- Closes the end of a fixed drive belt on an engraver's rail, guides the belt's free tail upward, and is the end stop for the carriage.
- Datum: the rail's sawn end; distances run inward along its 20 mm wide top face. A slot with a 6.2 mm throat runs down the middle and takes M3 slide-in nuts, 6 mm long.
- The belt, 6 mm wide and 1.4 mm thick over its teeth, lies in the slot and turns up at 11 mm.
- A separate M3 screw at 17.5 mm passes through this part to press the belt down. Its head stays clear.
- A carriage wheel comes to 23 mm from the rail's end.
- The carriage may push against the part with 41 N.
- Indoors; users want to see how the belt lies.
- 8,000 a year.

The belt must be visible and the load is small, so clear acrylic does, cut by laser from 8 mm sheet.

The block is 22 mm long, which leaves 1 mm to the wheel at the end of its travel, and 20 mm wide like the rail. The slit for the tail is in its middle, 2.5 mm wide for a 1.4 mm belt, with 6.5 mm between its round ends so that the belt's edges don't ride up the curves.

Two 3.4 mm holes sit 13 mm apart. The inner one lets the pressing screw through; the outer takes the screw that holds the block. With that pitch the two nuts leave 7 mm between them, where the belt can bend upward. 3.5 mm of acrylic remains between slit and hole. The part is symmetrical, so it can't be fitted the wrong way round.

The model, in build123d:

```python
"""Belt clamp. The origin is the middle of its underside, 11 mm from the rail's end; x runs along the rail, z up from its top face."""

from build123d import *

CELL = 20
PLATE_T = 8
M3_HOLE = 3.4
CLAMP_L, CLAMP_PITCH, CLAMP_SLIT = 22, 13, (2.5, 6.5)
lean = 0

with BuildPart() as clamp:
    with BuildSketch():
        RectangleRounded(CLAMP_L, CELL, 1)
    extrude(amount=PLATE_T)
    with BuildSketch(Plane(Pos(0, 0, PLATE_T / 2) * Rot(0, -lean, 0))):
        SlotOverall(CLAMP_SLIT[1] + CLAMP_SLIT[0], CLAMP_SLIT[0], rotation=90)
    extrude(amount=PLATE_T, both=True, mode=Mode.SUBTRACT)
    with GridLocations(CLAMP_PITCH, 0, 2, 1):
        Hole(M3_HOLE / 2)

result = clamp.part
```
